The tyre for a 150 g toy rover that steers by skidding. It has to pull on tables and short carpet, yet slide sideways without hopping when the rover spins.

The rim's barrel is 17.6 across and 10 wide, with a central rib 19.6 across and 5.2 wide. The tyre goes on by hand and must stay on without glue. The wheel axis runs 18.5 above the floor. Measured from the wheel's middle plane, a gear hub ends 9.3 inboard; outboard there is room to 12. The next wheel's axis is 48 away.

Each wheel carries about 0.4 N, and up to 37 N when a child leans on a corner of the toy. Indoor use. Four a set, 80,000 a year.

Stretching it on without glue calls for an elastomer. I take a thermoplastic one, because it injection moulds like the other plastics and can be stripped off its core while warm.

The axle height makes it 37 across. At 18 wide its inner side clears the gear hub by 0.3. Two beads of 17.1 bore sit 0.5 tight on the barrel, one on each side of the rib, which locks them sideways.

Solid, it would be heavy and hard under so small a load, so it is hollow: a room 29 across and 13 wide leaves 4 mm at the crown and 2.5 in the side walls.

An unbroken band 5.2 wide runs round the crown. On a table only that touches, so the wheel rolls evenly and slides round easily. On carpet the shoulders bite, with 16 notches a side, 3.2 wide and staggered by half a step.

CAD program (FreeCAD, mm):

```python
"""Tyre."""

import FreeCAD as App
import Part
from FreeCAD import Vector

GAP = 0.1  # the beads' inner faces reach this far past the rib's edge, on the radius
LEAD_IN = 0.3
TYRE_D = 37
TYRE_W = 18
TYRE_SIDE_D = 32  # where the tread meets the side wall
TYRE_MOUTH_D = 22.8
TYRE_LUGS = 16
TYRE_BAND = 5.2  # unbroken band round the crown
TYRE_CROWN = 9.6
TYRE_STEP = 1
TYRE_NOTCH_W = 3.2
TYRE_NOTCH_H = 1.8
TYRE_ROOM_D = 29
TYRE_ROOM_W = 13
TYRE_STRETCH = 0.5
RIM_D = 17.6
RIM_W = 10
RIM_RIB_D = 19.6
RIM_RIB_W = 5.2


def section(profile, y=0):
    """A face from a profile of (radius, z)."""
    points = [Vector(x, y, z) for x, z in profile]
    return Part.Face(Part.makePolygon(points + points[:1]))


def turned(profile, start=0):
    """A profile of (radius, z) revolved about z, with its seam at the start angle."""
    face = section(profile).rotated(Vector(0, 0, 0), Vector(0, 0, 1), start)
    return face.revolve(Vector(0, 0, 0), Vector(0, 0, 1), 360)


def mirrored(half):
    """The mirror image of a profile in z = 0."""
    return [(x, -z) for x, z in reversed(half)]


r, side, bead = TYRE_D / 2, TYRE_W / 2, (RIM_D - TYRE_STRETCH) / 2
inner = [
    (TYRE_ROOM_D / 2, TYRE_ROOM_W / 2 - 1),
    (TYRE_ROOM_D / 2 - 1, TYRE_ROOM_W / 2),
    (TYRE_MOUTH_D / 2 + 1, TYRE_ROOM_W / 2),
    (RIM_RIB_D / 2 + GAP, RIM_RIB_W / 2),
    (bead, RIM_RIB_W / 2),
    (bead, RIM_W / 2),
    (TYRE_MOUTH_D / 2, side),
]
shoulder = [
    (r - TYRE_STEP - LEAD_IN, side - 1.5),
    (r - TYRE_STEP, TYRE_CROWN / 2),
    (r - LEAD_IN, TYRE_CROWN / 2),
    (r, TYRE_BAND / 2),
]
tyre = turned([*inner, (TYRE_SIDE_D / 2, side), *shoulder, (r, -side), *mirrored(inner)])

# The lower shoulder is turned separately, so that its seam falls in a notch
slope = (shoulder[0][0] - TYRE_SIDE_D / 2) / 1.5
waste = [
    (TYRE_SIDE_D / 2 - slope, side + 1),
    *shoulder,
    (r + 1, TYRE_BAND / 2),
    (r + 1, side + 1),
]
tyre = tyre.cut(turned(mirrored(waste), 180 / TYRE_LUGS))

for way in (1, -1):  # the notches of the two shoulders are staggered
    cutter = section([
        (r - TYRE_NOTCH_H, way * TYRE_BAND / 2),
        (r + 1, way * TYRE_BAND / 2),
        (r + 1, way * (side + 1)),
        (TYRE_SIDE_D / 2 - 0.7, way * (side + 1)),
        (r - TYRE_NOTCH_H - LEAD_IN, way * TYRE_CROWN / 2),
    ], -TYRE_NOTCH_W / 2).extrude(Vector(0, TYRE_NOTCH_W, 0))
    start = (1 - way) * 90 / TYRE_LUGS
    tyre = tyre.cut([
        cutter.rotated(Vector(0, 0, 0), Vector(0, 0, 1), start + i * 360 / TYRE_LUGS)
        for i in range(TYRE_LUGS)
    ])

result = tyre
Part.show(result)
```
